The outer end of a swinging shaft carries a clamped lever hub, and this piece keeps the hub from creeping off. The shaft ends in a square, 46 across its flats, with an M16 thread in its centre; the hub is 120 wide and its square hole measures about 62 across the rounded corners. The shaft stops 0.5 short of the hub's outer face. An M16 × 35 screw holds the piece on. The clamp bears the torque, so only small sideways forces arrive here. A machine has two such shafts: 80 pieces a year, in a dusty box that is seldom opened.

The piece must bear on the hub and not on the shaft, which lies 0.5 deeper. A standard M16 washer, 30 across, would bear only on the shaft's 46 square. I make the outside 70, so it covers even the hole's corners by about 4 and still lies within the hub's 120.

The bore is 17.5, clearance for M16. The thickness is 8, in S355. Of the screw's 35, about 26 then reaches into the shaft, more than one and a half diameters.

It is a plain ring, so the laser cuts it from plate with no further machining. Zinc plating keeps it from rusting to the hub in a box that is seldom opened.

The model, in OpenSCAD:

```openscad
// Lever washer.

$fn = 192;

WASHER_T = 8;

bore = 17.5;
outside = 70;
height = WASHER_T;

eps = 0.01;

difference() {
    cylinder(d = outside, h = height);
    translate([0, 0, -eps])
        cylinder(d = bore, h = height + 2 * eps);
}
```
